This part carries the water pan of a soup warmer and everything in it. Datum: the centre of the lid's axis; x along the axis, y to the rear, z up.

- The pan hangs by its flange at z = 31. The flange's underside is flat only between radii 180 and 184.
- A 6 mm pin sticks out of the pan, 30 degrees from -y toward -x, its centre at z = 11. It must drop in from above and let the pan seat one way round only.
- Support plates meet the outside in front, at z = 22 to 25, and at both sides at y = -52, from z = -12 to 23. There can be none further back, because the lid passes there.
- A fuel hanger, 20 wide, is welded inside at both ends of the x axis, up to z = 10.
- Lid parts sweep a radius of 195.

Load: 190 N, in steam. 3,000 a year.

The pan's flange leaves a flat seat only 4 mm wide, so the support is a thin strip on edge: stainless 304, 3 mm thick, from 181 to 184 mm in radius. It stays clear of the round under the pan's flange.

The supports all lie in front, and the rear half hangs free. Depth is what keeps it from sagging, so the strip is 43 mm high, from z = -12 to 31. That also gives the side plates their full height to weld to, and the hanger 22 mm of lap. Its top corner lies hypot(184, 31) = 186.6 mm from the centre, inside the lid's sweep. Twist in the free half is to be checked under load.

The notch for the pan's pin is 24 mm deep. It flares from 8 mm at the bottom to 24 mm at the mouth, to lead the pin in, and leaves 1 mm under it. Strip and notch are laser cut flat, then rolled and butt welded.

CAD program (CadQuery, mm):

```python
"""Inner ring."""

import cadquery as cq

FRAME_T = 3
AXIS_Z = 226  # the lid's axis, through the centre of its sphere
RING_R, RING_TOP, RING_H = 184, 257, 43
NOTCH_W, NOTCH_MOUTH, NOTCH_DEPTH = 8, 24, 24  # in the ring's top edge; it takes the pan's key
SLIDE_TURN = -120


def notch():
    """It flares upward, to lead the key in; the origin is the middle of its mouth."""
    return (
        cq.Workplane("YZ")
        .polyline([
            (-NOTCH_MOUTH / 2, 0),
            (-NOTCH_W / 2, -NOTCH_DEPTH),
            (NOTCH_W / 2, -NOTCH_DEPTH),
            (NOTCH_MOUTH / 2, 0),
        ])
        .close()
        .extrude(RING_R)
        .edges("|X")
        .edges("<Z")
        .fillet(FRAME_T)
    )


ring = (
    cq.Workplane("XY")
    .workplane(offset=RING_TOP - AXIS_Z)
    .circle(RING_R)
    .circle(RING_R - FRAME_T)
    .extrude(-RING_H)
    .cut(
        notch()
        .rotate((0, 0, 0), (0, 0, 1), SLIDE_TURN)
        .translate((0, 0, RING_TOP - AXIS_Z))
    )
)

result = ring
```
